We need a frame for a small belt-driven carriage. Datum: machine's middle, front rod's axis, top of the steel floor; y to the rear.

It holds two 8 mm rods along x, at y = 0 and 52, z = 36. The carriage, with what stands out of its sides, needs x = -106 to 89. The belt is 400 long with 2 mm pitch, on two 20-tooth wheels, so their centres are 180 apart. It runs at y = 61, z = 55.5. The motor is 35 square with a 22 mm pilot, M3 holes at 26 and a 22 mm shaft. The idler turns on an M5 screw and must take up slack.

The carriage reaches z = 66, and its own motor sweeps everything above that in front of y = 42.5. A cable arm passes over at z = 80, from x = -50 to 83. Stay within x = ±112. M4 screws come up through the floor. The frame also carries a home sensor at its left end, seated at x = -107 on two M3 screws at y = 22 and 30, z = 47, and the fixed clamp of the carriage's ribbon cable, under the cable arm, on an M3 screw at x = 15, y = 57.5. Belt pull is up to 26 N. Make 800 a year.

Both rods, the motor and the idler must keep their places relative to each other, so I make the frame in one piece: 2 mm galvanised steel, laser cut and folded into two cheeks, a bridge and two inward feet. The rods' holes, 8.05 mm, are reamed in line after folding, because the bends would otherwise put them out of line.

The cheeks are 214 apart inside. In front of y = 43 they end at z = 56, and only behind that does the bridge cross, its underside at z = 70. Both the carriage's motor and the cable arm then pass freely.

The traverse motor stands on the bridge with its shaft down, on a tab that reaches 9 mm past the rear edge. The idler's screw runs in a slot: 6 mm inwards to slip the belt on, 2 mm outwards to tension it. The feet take M4 clinch nuts, and an 8 mm notch in each lets a straight driver reach the screws above. The motor's two front screws, at y = 48, must be driven before the rear rod goes in, because it lies across the driver's way.

CAD program (build123d, mm):

```python
"""Gantry. Two cheeks for the rods, on feet, and a bridge for the motor, the idler and the ribbon.

The brief's datum lies at x = 0, y = 44, z = 10 here.
"""

from build123d import *

HIGH = (Align.CENTER, Align.CENTER, Align.MAX)
CLEAR = {2.5: 2.9, 3: 3.4, 4: 4.5, 5: 5.5}  # clearance holes by thread
CLINCH = {3: (4.2, 6.3, 1.5), 4: (5.4, 7.9, 2)}  # self-clinching nuts by thread: hole, across and high
SKIRT_Z = 8  # underside of the steel floor
PIVOT_Y, PIVOT_Z = 44, 46
SHEET_T, BEND_R, SHEET_CORNER_R = 2, 2, 3
GANTRY_W, GANTRY_Y, GANTRY_FOOT, CHEEK_Z, BRIDGE_Y, BRIDGE_Z = 214, (32, 114), 18, 66, 87, 80  # width inside the cheeks, height under the bridge
GANTRY_SCREW_X, GANTRY_SCREW_Y, DRIVER_NOTCH_W = 97, 42, 8
MOTOR_PAD = (38, 36)
ROD_D = 8
ROD_SPAN = 52
ROD_PLAY = 0.05
BELT_Y = 105
MOTOR_X = -84
TENSION_SLOT = (-6, 2)
RIBBON_Y = 93
RIBBON_CLAMP_X = 15
TRAVERSE_FLAG_Y = 26
MOTOR_HOLES = 26
MOTOR_PILOT = (22, 2)
BELT_PITCH = 2
BELT_TEETH = 200
PULLEY_TEETH = 20
SENSOR_BEAM = 2
SENSOR_HOLES = ((-4, 13), (4, 13))
RIBBON_SCREW_Y = 8.5


def middle(span):
    return (span[0] + span[1]) / 2


def extent(span):
    return span[1] - span[0]


def square(side):
    """The corners of a square about the origin."""
    return [(x * side / 2, y * side / 2) for x in (-1, 1) for y in (-1, 1)]


FLOOR_Z = SKIRT_Z + SHEET_T


def sheet_section(*middle_line):
    """A folded sheet seen along its bends."""
    with BuildSketch() as section:
        with BuildLine():
            FilletPolyline(*middle_line, radius=BEND_R + SHEET_T / 2)
        trace(line_width=SHEET_T)
    return section.sketch


def edges_at(part, *points):
    """The part's edges whose middles lie nearest to these points."""
    return [min(part.edges(), key=lambda e: (e.center() - Vector(p)).length) for p in points]


BELT_SPAN = (BELT_TEETH - PULLEY_TEETH) * BELT_PITCH / 2
IDLER_X = MOTOR_X + BELT_SPAN
DRIVER_NOTCHES = [(-GANTRY_SCREW_X, BELT_Y - MOTOR_HOLES / 2), (GANTRY_SCREW_X, BELT_Y)]  # in the gantry's feet: under a screw of the motor, and under the idler's
GANTRY_SCREWS = [at for x, y in DRIVER_NOTCHES for at in ((x, GANTRY_SCREW_Y), (-x, y))]  # each rear one stands across from the other foot's notch
RODS_Y = (PIVOT_Y, PIVOT_Y + ROD_SPAN)
TRAVERSE_SENSOR = Location(Plane(origin=(-GANTRY_W / 2, PIVOT_Y + TRAVERSE_FLAG_Y, PIVOT_Z - SENSOR_BEAM), x_dir=(0, 1, 0), z_dir=(1, 0, 0)))

cheek, level, bridge = (GANTRY_W + SHEET_T) / 2, FLOOR_Z + SHEET_T / 2, BRIDGE_Z + SHEET_T / 2
toe = cheek - GANTRY_FOOT - SHEET_T / 2
with BuildPart() as gantry:
    with BuildSketch(Plane.XZ.offset(-GANTRY_Y[1])):
        add(sheet_section((-toe, level), (-cheek, level), (-cheek, bridge), (cheek, bridge), (cheek, level), (toe, level)))
    extrude(amount=extent(GANTRY_Y), dir=(0, -1, 0))
    with BuildSketch(Plane.YZ):
        with Locations((BRIDGE_Y, CHEEK_Z)):
            RectangleRounded(BRIDGE_Y, CHEEK_Z, SHEET_CORNER_R, align=(Align.MAX, Align.MIN))
        with Locations(*[(y, PIVOT_Z) for y in RODS_Y]):
            Circle((ROD_D + ROD_PLAY) / 2)
    extrude(amount=GANTRY_W, both=True, mode=Mode.SUBTRACT)
    fillet(edges_at(gantry, *[(way * x, y, z) for x, y, z in ((cheek, GANTRY_Y[0], CHEEK_Z), (toe, GANTRY_Y[0], level), (toe, GANTRY_Y[1], level)) for way in (-1, 1)]), SHEET_CORNER_R)
    with BuildSketch(Plane.XY.offset(BRIDGE_Z)):
        with Locations((MOTOR_X, BELT_Y)):
            RectangleRounded(*MOTOR_PAD, SHEET_CORNER_R)
    extrude(amount=SHEET_T)
    with BuildSketch(Plane.XY.offset(BRIDGE_Z)):
        with Locations((MOTOR_X, BELT_Y)):
            Circle(MOTOR_PILOT[0] / 2 + 0.1)
            with Locations(*square(MOTOR_HOLES)):
                Circle(CLEAR[3] / 2)
        with Locations((IDLER_X + middle(TENSION_SLOT), BELT_Y)):
            SlotCenterToCenter(extent(TENSION_SLOT), CLEAR[5])
        with Locations((RIBBON_CLAMP_X, RIBBON_Y + RIBBON_SCREW_Y)):
            Circle(CLINCH[3][0] / 2)
    extrude(amount=SHEET_T, mode=Mode.SUBTRACT)
    with BuildSketch(Plane.XY.offset(FLOOR_Z)):
        with Locations(*GANTRY_SCREWS):
            Circle(CLINCH[4][0] / 2)
        with Locations(*[(x / 2, y) for x, y in DRIVER_NOTCHES]):
            SlotCenterToCenter(GANTRY_SCREW_X, DRIVER_NOTCH_W)
    extrude(amount=SHEET_T, mode=Mode.SUBTRACT)
    with Locations(*[TRAVERSE_SENSOR * Pos(*hole) for hole in SENSOR_HOLES]):
        Cylinder(CLINCH[3][0] / 2, SHEET_T, align=HIGH, mode=Mode.SUBTRACT)

result = gantry.part
```
